I need a small distance piece for the wheel axles of a mobile robot. There are eight in each robot, so 400 a year. It turns with a 15 mm axle and is used in two places.

In the first it sits between a 6002 bearing's inner ring, 20.4 mm across its land, and the wheel hub's 30 mm end face. From the bearing outward, the fixed housing continues for 3 mm with a 27 mm opening. The hub has to run 1 mm clear of that housing. An M6 screw in the axle's end clamps hub, distance piece and inner ring together with up to 9 kN.

In the second place it fills 4 mm between a pulley's side plate and a wave spring of 20 mm outside diameter, which pushes with 40 N. Dry indoor use.

3 mm of housing and 1 mm of running clearance make the length 4 mm, which is also the gap at the second place. One ring serves both.

The outside is 20 mm. It stays within the bearing's 20.4 mm land, so it touches only the inner ring, and it clears the 27 mm opening by 3.5 mm all round. It also backs the whole wave spring. The bore is 15.2 mm, so the ring slides freely over the axle; it has nothing to centre.

The ring's section is π/4 x (20² - 15.2²) = 133 mm². At 9 kN that gives 68 MPa, a quarter of what 6061-T6 stands before it yields, so aluminium will do. I turn the ring from bar, which gives a true length and square faces, and tumble off the burrs.

CAD program (CadQuery, mm):

```python
"""Axle spacer."""

import cadquery as cq

COLLAR_D = 20
SPACER_W = 4
SPACER_BORE = 15.2

result = (
    cq.Workplane("XY")
    .circle(COLLAR_D / 2)
    .circle(SPACER_BORE / 2)
    .extrude(SPACER_W)
)
```
